- Moving end plate in a robot's spring balancer: three nested compression springs push on it, and a pull rod holds it.
- Springs, outside × wire: 256 × 25, 198 × 20, 148 × 15 mm. Together they push with up to 36 kN.
- Rod: 50 across, with a shoulder 40 mm ahead of the outer spring's end. Behind the shoulder is a tail 45 across and 42 long, threaded for a lock nut 65 across and 12 high, whose bearing face is 57 across.
- It travels about 170 mm in a barrel of 262 bore.
- At rest, a boss 50 across on the barrel's cover ends 15 mm behind the outer spring's end.
- Greased and closed in. 150 a year.

Everything here is round about one axis, so I turn it from C45 and blacken it.

Three steps, 202, 154 and 114 across, each 4 under a spring's bore, keep the coils apart and centred. The first two rise 6 each and the third is the hub, so the plate grows thicker toward the middle, where the bending is. It is 15 thick under the outer spring and 27 at the foot of the hub, where 36 kN gives roughly 35 MPa. At 252 across it clears the barrel by 5 all round.

The hub reaches 40 forward to the rod's shoulder. A nut behind a flat plate would strike the cover's boss, so it sits in a recess 76 across and 26 deep, and the rod's end stays inside as well. The springs press the plate against the nut's face with about 38 MPa.

CAD program (OpenSCAD, mm):

```openscad
// Spring seat.

$fn = 180;

LEAD_IN = 0.5;
ROD_TAIL = [45, 42];
SEAT_THICK = 15;
SEAT_D = 252;
SEAT_STEP = 6;
SEAT_HUB = 40;
SEAT_RECESS = [76, 11];
SPRINGS = [[25, 256, 7.25], [20, 198, 9.5], [15, 148, 13]];

// The point that far from a corner toward its neighbour.
function along(corner, beside, distance) =
    corner + (beside - corner) / norm(beside - corner) * distance;

// A solid of revolution about Z from corners [diameter, z]; a third number is the corner's chamfer.
module turned(profile) {
    corners = [for (p = profile) [p[0] / 2, p[1]]];
    n = len(corners);
    rotate_extrude()
        polygon([
            for (k = [0 : n - 1])
                each len(profile[k]) > 2
                    ? [for (j = [k + n - 1, k + 1]) along(corners[k], corners[j % n], profile[k][2])]
                    : [corners[k]]
        ]);
}

// The room of a bored seat, with its lead-in.
module seat(across, mouth, floor) {
    depth = abs(floor - mouth);
    wide = across + 2 * LEAD_IN;
    translate([0, 0, mouth])
        rotate([floor < mouth ? 180 : 0, 0, 0])
            turned([[0, -5], [wide, -5], [wide, 0], [across, LEAD_IN], [across, depth], [0, depth]]);
}

SEAT_STEPS = [for (k = [0 : len(SPRINGS) - 1])
    [SPRINGS[k][1] - 2 * SPRINGS[k][0] - 4, SEAT_STEP * (k + 1)]];  // each centres a spring

d1 = SEAT_STEPS[0][0];
z1 = SEAT_STEPS[0][1];
d2 = SEAT_STEPS[1][0];
z2 = SEAT_STEPS[1][1];
d3 = SEAT_STEPS[2][0];

difference() {
    turned([
        [0, -SEAT_THICK], [SEAT_D, -SEAT_THICK, 1], [SEAT_D, 0, 1],
        [d1, 0], [d1, z1, 1],
        [d2, z1], [d2, z2, 1],
        [d3, z2], [d3, SEAT_HUB, 1], [0, SEAT_HUB]
    ]);
    seat(SEAT_RECESS[0], -SEAT_THICK, SEAT_RECESS[1]);
    seat(ROD_TAIL[0] + 0.2, SEAT_HUB, 0);
}
```
